The shaft carries a robot's nodding head between two ball bearings. Distances are from its mid-length.

- A bronze worm wheel, 14 mm bore and 20 mm wide, sits centrally and must not shift.
- An 8 mm thick arm with a 14 mm bore lies against each side of the wheel. The arms are screwed to the wheel, so the shaft carries no torque. They must slide on by hand.
- Two bearings, 12 mm bore and 6 mm wide, have their inner faces 22 mm out. They go on last, one from each end.
- The wheel can only be fitted over one end of the shaft.
- Motion: ±15°, slow. Radial load: up to 320 N at each bearing.
- Indoors, 12 a year.

One shaft needs three fits: tight in the wheel, sliding in the arms, tight in the bearings. Turning C45 bar gives all of them on one axis.

The middle 19 mm is 14.02 mm across and presses into the wheel. On each side the diameter falls to 13.97 mm, so the shaft passes freely through the wheel until the tight part arrives, and the arms then slide on with 0.03 mm of play. The ends are 12.01 mm for a light press in the bearings.

The middle's 0.02 mm of interference stretches the bore of the wheel's 40 mm bronze hub to about 100 MPa. Cast tin bronze yields near 150 MPa, and 0.05 mm would take it to about 250 MPa. A bore made to H7 can be 0.018 mm over size, which would leave almost no grip, so the middle is turned 0.02 mm over each wheel's measured bore. It ends 0.5 mm inside each of the wheel's faces: if it ended level with them, a wheel pressed on 0.1 mm off centre would leave a tight edge that holds one arm away from it.

The shoulders stand 21.9 mm out, 0.1 mm short of each bearing, so the pair is not squeezed together. The shaft is 56 mm long and ends flush with the bearings. Chamfers of 0.4 mm lead the bearings on.

At the wheel's face the load acts 15 mm from the bearing's middle: 320 × 15 = 4,800 N·mm, or 18 MPa. The bores set the diameter, not strength.

CAD program (build123d, mm):

```python
"""Tilt shaft."""

from build123d import *

UP = (0, 0, 1)
WHEEL_HUB = 10
# The tight middle is turned 0.02 over the wheel's measured bore, and ends inside the wheel's faces
TIGHT_END = WHEEL_HUB - 0.5
TILT_SHAFT = ((12.01, -28, -21.9), (13.97, -21.9, -TIGHT_END), (14.02, -TIGHT_END, TIGHT_END), (13.97, TIGHT_END, 21.9), (12.01, 21.9, 28)), ()


def at(point, way=UP, x=None):
    """A place whose z runs along way."""
    return Location(Plane(point, x_dir=x, z_dir=way))


def cutters(holes):
    """The room that each hole takes: countersink, thread at its major diameter, core hole and drill point."""
    rooms = []
    for hole in holes:
        r, mouth = hole["d"] / 2, []
        if "tap" in hole:
            mouth = [(hole["tap"] / 2, 0), (hole["tap"] / 2, hole["tap_depth"]), (r, hole["tap_depth"])]
        elif "countersink" in hole:
            mouth = [(hole["countersink"] / 2, 0), (r, hole["countersink"] / 2 - r)]
        points = [(0, 0), *(mouth or [(r, 0)]), (r, hole["depth"]), (0, hole["depth"] + 0.6 * r)]
        section = Face(Wire.make_polygon([(x, 0, z) for x, z in points]))
        rooms.append(at(hole["at"], hole["along"]) * Solid.revolve(section, 360, Axis.Z))
    return rooms


def flank(steps, way, edge=0.5):
    """(radius, z) along the steps of a turned piece, outside (way 1) or inside (-1), with its standing corners chamfered."""
    points = []
    for k, (d, start, end) in enumerate(steps):
        for z, inward, other in ((start, 1, k - 1), (end, -1, k + 1)):
            proud = not 0 <= other < len(steps) or way * (d - steps[other][0]) > 3 * edge
            points += ([(d / 2 - way * edge, z), (d / 2, z + inward * edge)] if proud else [(d / 2, z)])[::inward]
    return points


def half_section(points):
    with BuildSketch(Plane.XZ) as section:
        Polygon(*points, align=None)
    return section.sketch


def turned(outside, inside=(), edge=0.5):
    """The half section of a turned piece."""
    skin = flank(outside, 1, edge)
    bore = flank(inside, -1, edge) if inside else [(0, skin[0][1]), (0, skin[-1][1])]
    return half_section(skin + bore[::-1])


steps = TILT_SHAFT
holes = ()
edge = 0.4

with BuildPart() as round_piece:
    revolve(turned(*steps, edge), Axis.Z)
    if holes:
        add(cutters(holes), mode=Mode.SUBTRACT)

result = round_piece.part
```
